This part closes the front of a 65 mm square electric cylinder, guides its 18 mm push rod and locates the cylinder on a machine plate. Take the mounting face as datum.

Ahead of it, the plate has a 32 mm locating bore and is up to 6 mm thick. With the rod fully in, the rod's full diameter ends 18 mm ahead, and the cap must stop short of that. Behind it, the body's end face lies at 14 mm, with a 58 mm bore 7.5 mm deep. A lock nut, 42 mm across, turns from 8 mm rearward, and a fixed ring nut starts at 22 mm.

The rod runs in a bought bush, 20 mm outside and 15 long, behind a wiper of 26 x 5 mm. Four M5 tie rods on a 50 mm square pull 4 kN each through round nuts, 9 mm across and 4.2 high, that may not stand proud of the mounting face. Pulling, the cylinder presses on the plate with 5,250 N. IP65; 500 needed yearly.

Everything that matters here is concentric, so the cap is turned from 6061-T6, then its square and holes are milled. A casting tool would not pay at 500 a year.

The boss is 32 mm across and 14 long, which leaves 4 mm to the rod's shoulder. It holds the wiper in front and the bush behind, parted by a 1 mm land. The wall round the wiper is 3 mm.

The spigot is 57.96 mm and 7 long, for a close slide in the body, and carries a 2 mm groove for a 1.5 mm O-ring. Behind the bush a 46 mm recess starts at 7 mm. It clears the turning lock nut by 1 mm in front and 2 mm around.

The tie-rod nuts sink into wells 9.5 mm across and 4.5 deep. Under them 9.5 mm of metal carries the 4 kN. The finish is black anodising, with bare seats.

CAD program (build123d, mm):

```python
"""Small front cap."""

import math
from types import SimpleNamespace
from build123d import *

FRAME_SIZES = dict(  # small frame, large frame
    name=("Small", "Large"),
    stands_at=((-3, 0), (183, -15)),
    yaw=(0, 0.5),
    stroke=(100, 150),
    drawn_out=(0, 65),
    lead=(2.5, 3),
    rated_n=(3500, 7000),
    peak_n=(5250, 10500),
    rated_nm=(1.75, 4.78),
    motor_kw=(0.55, 1.5),
    # housing
    side=(65, 85),
    corner_r=(7, 9),
    cap_l=(14, 15),
    body_l=(160, 225),
    housing_l=(38, 45),
    boss_d=(32, 44),
    boss_l=(14, 18),
    flat_w=(38, 50),  # of the body, between the tie rods' channels
    flute_r=(0.8, 1),
    flute_first=(8.5, 11),
    flute_pitch=(2.6, 3.4),
    web_d=(51, 70),  # the extruded hole, left as the bearings' shoulder
    pocket_d=(56, 64),  # room for the encoder
    service_r=(22, 28),  # the wire way
    earth_r=(23, 27),  # the earth screw
    dowel_at=((14, -29), (20, -39)),
    # extended tie rods: sunk DIN 546 nuts hold the cylinder together, DIN 6923 nuts hold it to the machine
    tie_pitch=(50, 66),
    tie_d=(5, 6),
    tie_thread=(0.8, 1),
    tie_hole=(5.5, 6.6),
    tie_proud=(12, 16),  # room for the machine's flange, up to 6 or 9 thick under the nuts
    tie_nut_af=(8, 10),
    tie_nut_flange=(11.8, 14.2),
    cap_nut=((9, 4.2), (11, 5)),  # diameter, height; tightened to 4 and 7 N m
    cap_nut_slot=((2, 1.5), (2.5, 2)),
    cap_nut_well=((9.5, 4.5), (11.5, 5.5)),
    # push rod
    rod_d=(18, 25),
    rod_proud=(4, 4),  # of the boss, when fully in
    flats_af=(15, 22),
    flats_l=(8, 12),
    end_d=(12, 16),  # ISO 4395 rod ends M12 x 1.25 and M16 x 1.5
    end_pitch=(1.25, 1.5),
    end_l=(30, 35),
    stub_d=(10, 14),
    stub_thread=(8, 12),
    stub_pitch=(1, 1.25),
    stop_ring_t=(3, 4),
    rod_nut_l=(4, 5),
    rod_nut_neck=(5, 8),
    bush=((20, 15), (28, 20)),  # outside, length
    wiper_d=(26, 35),
    # roller screw, by pitch diameters
    screw_d=(15, 21),
    roller_d=(5, 7),
    screw_l=(30, 38),
    nut_od=(30, 41),
    # End stops. A rotor that coasts in at full speed (13 and 54 J) presses its buffer 2 and 4 further, with 4 and 8 kN.
    # The rod slides on a coated washer, so that 1 to 2 and 4 to 7 N m free it again, under the motors' peak.
    buffer=((22, 8), (30, 14)),  # bore and free length, 55 Shore D
    # rotor and bearings
    thrust_type=(7907, 7009),
    thrust=((35, 55, 10), (45, 75, 16)),
    rear_type=(6003, 6004),
    rear=((17, 35, 10), (20, 42, 12)),
    rear_shoulder=(21, 25),
    wave_t=(0.5, 0.6),  # strip of the rear bearing's wave washer
    cap_recess_d=(46, 62),  # and the ring nut's bore
    lock_nut_d=(42, 54),
    pin_hole_d=(3, 4),  # for pin spanners
    collar_d=(39.5, 53),
    magnet_seat=(36, 47),
    plug_thread=(32, 43),
    # motor
    stator_od=(58, 76),
    stator_id=(42, 55),
    stator_shrink=(0.1, 0.12),  # set with the body at 150 C; still tight at the loose limits with the motor at its cut-out
    stack_z=(69, 114),
    stack_l=(50, 86),
    winding_od=(52, 68),
    winding_l=(9, 12),
    tooth_w=(4.5, 6),
    # blocks on top: power, then feedback
    block_z=((138, 201), (205, 263)),
    block_screw=(2.5, 3),
    block_screws=(((-11.2, 0), (11.2, 0)), ((-14.7, -14.7), (14.7, -14.7), (14.7, 14.7), (-14.7, 14.7))),
    block_thread_l=(3.9, 5),  # blind, so that no water follows a screw in
    wire_hole_back=(0, 10),
    # labels: width, length, front edge
    rating_label=((35, 68, 17), (44, 70, 17)),
    serial_label=((18, 38, 87), (15, 44, 110)),
)
EDGE = 0.5  # chamfers and lead-ins
SLIP = 0.04  # play of pilots and bonded seats
RUN = 0.03  # play of the chromed rod in its ISO 3547 bush
CHROME = 0.01  # on the running face, which is ground under size by it
HOUSING_WEB = 3
GROOVE_W = 2
GROOVE_DEPTH = 1.2
GROOVE_LAND = 1.5
WIPER_L, WIPER_LAND = 5, 1
OVERTRAVEL = 2
BUFFER_SQUEEZE = 0.5
WASHER_T = 1.5
LIP_T, LOCK_THREAD_L, RING_NUT_L, RUNNING_GAP = 3, 12, 10, 1
TAKE_UP = 1  # free travel of lock nut, ring nut and roller nut, so that the narrowest ISO 492 thrust pair is clamped too
FINE_PITCH = 1
PLUG_FLOOR = 5
PLUG_SHOULDER_L = 3
MAGNET_OVER = 2
WAVE_H = 2
EARTH_ANGLE = 35


def frame(column):
    """One frame's sizes, with the stations along its axis that follow from them."""
    f = SimpleNamespace(**{key: pair[column] for key, pair in FRAME_SIZES.items()})
    f.housing_z = f.cap_l + f.body_l
    f.cover_z = f.housing_z + f.housing_l
    f.bush_z = -f.boss_l + WIPER_L + WIPER_LAND
    f.recess_z = f.bush_z + f.bush[1]
    f.lock_nut_z = f.recess_z + RUNNING_GAP
    f.nut_id = f.screw_d + 2 * f.roller_d
    f.well_d, f.well_l = f.nut_id + 2, f.buffer[1] - BUFFER_SQUEEZE + WASHER_T  # for a buffer and its washer
    f.nut_z = f.lock_nut_z + LIP_T + f.well_l
    f.bearing_z = f.nut_z + LOCK_THREAD_L
    f.collar_z = f.bearing_z + 2 * f.thrust[2]
    f.ring_thread, f.pilot_d = f.thrust[1] + 2, f.thrust[1] + 3
    f.spigot_l = f.bearing_z - RING_NUT_L - RUNNING_GAP - f.cap_l
    f.front_groove_z = f.cap_l + f.spigot_l - GROOVE_LAND - GROOVE_W
    f.pack_l = f.stop_ring_t + f.screw_l + f.rod_nut_l
    f.stub_l = f.pack_l + f.rod_nut_neck
    f.neck_d = f.stub_thread + 4
    f.nut_l = f.stroke + f.pack_l + 2 * OVERTRAVEL
    f.tube_z = f.nut_z + TAKE_UP
    f.plug_z = f.nut_z + f.nut_l
    f.plug_l = f.well_l + PLUG_FLOOR
    f.rear_z = f.plug_z + f.plug_l + PLUG_SHOULDER_L
    f.web_z = f.rear_z + f.rear[2] + WAVE_H
    f.pocket_z = f.web_z + HOUSING_WEB
    f.floor_z = f.rear_z - 1.5
    f.magnet_z = f.stack_z - MAGNET_OVER
    f.magnet_l = f.stack_l + 2 * MAGNET_OVER
    f.shoulder_z = f.nut_z + OVERTRAVEL + f.stroke - f.drawn_out
    f.rod_l = f.shoulder_z + f.drawn_out + f.boss_l + f.rod_proud
    f.rod_ground = f.rod_d - RUN - 2 * CHROME
    f.stub_flat = f.stub_thread / 2 + 0.2
    f.ring_d = f.nut_id - 1
    f.stator_bore, f.stator_seat = f.stator_od + SLIP, f.stator_od - f.stator_shrink
    f.plug_pin_r = (f.rear_shoulder + f.pin_hole_d + 1) / 2
    f.ring_pin_r = (f.cap_recess_d + f.ring_thread - FINE_PITCH) / 4
    f.rod_nut_pin_r = (f.stub_thread + f.ring_d) / 4
    f.earth_at = (f.earth_r * math.cos(math.radians(EARTH_ANGLE)), f.earth_r * math.sin(math.radians(EARTH_ANGLE)))
    f.ties = [(x * f.tie_pitch / 2, y * f.tie_pitch / 2) for x, y in ((-1, -1), (1, -1), (1, 1), (-1, 1))]
    return f


SMALL = frame(0)


def chamfered(corners):
    """(diameter, z) points of a closed outline; a corner with a third number is broken by that much."""
    points = []
    for k, (d, z, *edge) in enumerate(corners):
        if not edge:
            points.append((d, z))
            continue
        for to in (corners[k - 1], corners[(k + 1) % len(corners)]):
            share = edge[0] / math.hypot((to[0] - d) / 2, to[1] - z)
            points.append((d + (to[0] - d) * share, z + (to[1] - z) * share))
    return points


def half_section(*corners):
    """The sketch of a turned shape, to be revolved about z."""
    with BuildSketch(Plane.XZ) as section:
        Polygon(*[(d / 2, z) for d, z in chamfered(corners)], align=None)
    return section.sketch


def ring_section(bore, outside, z, length, edge=0):
    """The sketch of a plain ring or groove."""
    corners = [(bore, z), (outside, z), (outside, z + length), (bore, z + length)]
    return half_section(*[(*corner, edge) if edge else corner for corner in corners])


S = SMALL
f = S

spigot, tip = f.pilot_d - SLIP, f.cap_l + f.spigot_l
with BuildPart() as cap:
    with BuildSketch():
        RectangleRounded(f.side, f.side, f.corner_r)
    extrude(amount=f.cap_l)
    chamfer(cap.edges().group_by(Axis.Z)[0], EDGE)
    revolve(half_section((0, 0), (0, -f.boss_l), (f.boss_d, -f.boss_l, 3 * EDGE), (f.boss_d, 0)), Axis.Z)
    revolve(half_section((0, f.cap_l), (spigot, f.cap_l), (spigot, tip, EDGE), (0, tip)), Axis.Z)
    revolve(ring_section(f.pilot_d - 2 * GROOVE_DEPTH, spigot, f.front_groove_z, GROOVE_W), Axis.Z, mode=Mode.SUBTRACT)
    wiper_floor, land = -f.boss_l + WIPER_L, f.rod_d + 0.6
    revolve(half_section(  # seats of wiper and bush, and room for the lock nut
        (0, -f.boss_l), (f.wiper_d + 2 * EDGE, -f.boss_l), (f.wiper_d, -f.boss_l + EDGE), (f.wiper_d, wiper_floor),
        (land, wiper_floor), (land, f.bush_z), (f.bush[0], f.bush_z), (f.bush[0], f.recess_z, EDGE),
        (f.cap_recess_d, f.recess_z), (f.cap_recess_d, tip), (0, tip)), Axis.Z, mode=Mode.SUBTRACT)
    with Locations(*[Location((x, y, 0), (180, 0, 0)) for x, y in f.ties]):
        CounterBoreHole(f.tie_hole / 2, f.cap_nut_well[0] / 2, f.cap_nut_well[1])

result = cap.part
```
